This is the last piece of a robot's wrist, the face that tools bolt to. It needs the ISO 9409-1-40-4-M6 pattern: 50 mm boss, 25 mm recess 6 deep, four M6 on 40 mm, one 6 mm dowel hole on the same circle.

Datum is the front of the gear's output hub. The hub has an 11 mm bore and six M4 threads on 23 mm. The tool face must lie 13 mm ahead. A fixed lip seal for a 50 mm shaft runs round the piece from 2 to 7 mm; behind it is grease, in front abrasive dust. Grease must have a way in through the middle, closed by an M6 x 8 plug. A key 4 mm wide, held in the fixed cap from 33 mm radius outward, in a notch from 5 to 7 mm ahead of the datum, has to mark the zero position.

A tool brings 45 N m of bending, and the drive 23 N m of twist at peak, at up to 102 rpm. 1,200 a year.

Only 13 mm lies between gear and tool, with two screw patterns to fit into it. That calls for steel: C45 holds short threads, bears under thin seats and can be hardened for the lip seal. The piece is round, so it is turned, then drilled, and nickel plated against rust. As turned, the seal's track would be too soft for abrasive dust, and its spiral marks could carry grease out. So before drilling it is induction hardened to 55 HRC, about 1 mm deep, since the M6 threads come within 2 mm of it, and plunge ground to Ra 0.2 to 0.8. The track is masked when the piece is plated, or the lip would run on softer nickel; there the seal's grease keeps off rust.

The M6 holes must not let grease out past the seal, so they are blind: 9.6 mm of thread, 11.2 drilled, and with the drill's point 0.9 mm of floor left. The dowel hole is 7 mm deep.

The six M4 heads sink from the tool face and clamp 2.8 mm of metal. At some 6.5 kN each, friction holds 6 x 6,500 x 0.15 x 0.0115 = 67 N m against 23. A 10.97 mm spigot, 2 mm long, centres the flange in the hub.

The recess leaves a 9 mm wall in the middle with spigot, tapped M6 right through for the plug. A 4 mm notch in the rim takes the zeroing key; it is cut 4 mm deep from the front, ahead of the seal. Its floor lies 9 mm ahead of the hub and that of the cap's notch 5 mm, so the key needs a step of 4 mm: a straight one would meet the rim.

The part in FreeCAD (millimetres):

```python
"""Tool flange. X runs along its axis toward the tool; the front of the gear's hub, the datum, lies at x = 82, and the tool face at x = 95."""

import math
import FreeCAD as App
import Part
from FreeCAD import Vector

FLANGE_OUT = 95
PLAY = 0.03
LEAD = 0.5
ZERO_KEY = 4
CAP_END = 89
TWIST_OUT = 82
HUB_END = 80
X = Vector(1, 0, 0)


def polar(radius, angle):
    return radius * math.cos(math.radians(angle)), radius * math.sin(math.radians(angle))


def circle_of(count, across, start=0):
    return [polar(across / 2, start + 360 * k / count) for k in range(count)]


def point_of(d, angle=140):
    return d / 2 / math.tan(math.radians(angle / 2))


def drill(d, depth, y, z):
    """A blind hole with a drill point, down from the tool face."""
    hole = Part.makeCylinder(d / 2, depth, Vector(FLANGE_OUT, y, z), -X)
    point = Part.makeCone(d / 2, 0, point_of(d), Vector(FLANGE_OUT - depth, y, z), -X)
    return hole.fuse(point)


def tap(size, pitch, thread, drilled, y, z):
    """A blind tapped hole, down from the tool face."""
    core = drill(size - pitch, drilled, y, z)
    return core.fuse(Part.makeCylinder(size / 2, thread, Vector(FLANGE_OUT, y, z), -X)).removeSplitter()


def clear(hole, bore, grip, sink, y, z):
    """A screw's clearance hole and the bore for its head, up from the hub's front."""
    shank = Part.makeCylinder(hole / 2, grip + sink, Vector(TWIST_OUT, y, z), X)
    head = Part.makeCylinder(bore / 2, sink, Vector(TWIST_OUT + grip, y, z), X)
    return shank.fuse(head).removeSplitter()


def zero_notch(start, end, deep):
    """A notch with a round inner end, open at the rim."""
    r = ZERO_KEY / 2
    x = FLANGE_OUT - deep
    a, b = Vector(x, -r, start + r), Vector(x, r, start + r)
    c, d = Vector(x, r, end), Vector(x, -r, end)
    edges = [
        Part.Arc(a, Vector(x, 0, start), b).toShape(),
        Part.LineSegment(b, c).toShape(),
        Part.LineSegment(c, d).toShape(),
        Part.LineSegment(d, a).toShape(),
    ]
    return Part.Face(Part.Wire(edges)).extrude(X * deep)


# Half section of (diameter, x), with the chamfers worked in
hub = 11 - PLAY
TOOL_FLANGE = [
    (hub - 2 * 0.3, HUB_END), (hub, HUB_END + 0.3),
    (hub, TWIST_OUT),
    (50 - 2 * LEAD, TWIST_OUT), (50, TWIST_OUT + LEAD),
    (50, FLANGE_OUT - LEAD), (50 - 2 * LEAD, FLANGE_OUT),
    (25 + 2 * LEAD, FLANGE_OUT), (25, FLANGE_OUT - LEAD),
    (25, CAP_END), (0, CAP_END), (0, HUB_END),
]
points = [Vector(x, d / 2, 0) for d, x in TOOL_FLANGE]
section = Part.Face(Part.makePolygon(points + points[:1]))
flange = section.revolve(Vector(0, 0, 0), X, 360)

# M4 flange bolts
for y, z in circle_of(6, 23):
    flange = flange.cut(clear(4.5, 7.5, 2.8, 10.2, y, z))

# M6 tool bolts: blind, since the twist gear's grease lies behind the flange
for y, z in circle_of(4, 40, 45):
    flange = flange.cut(tap(6, 1, 9.6, 11.2, y, z))

# M6 port through the hub
flange = flange.cut(Part.makeCylinder(6 / 2, CAP_END - HUB_END, Vector(HUB_END, 0, 0), X))

flange = flange.cut(zero_notch(22, 30, 4))

# Tool pin
flange = flange.cut(drill(6, 7, 0, -20))

result = flange.removeSplitter()
Part.show(result)
```
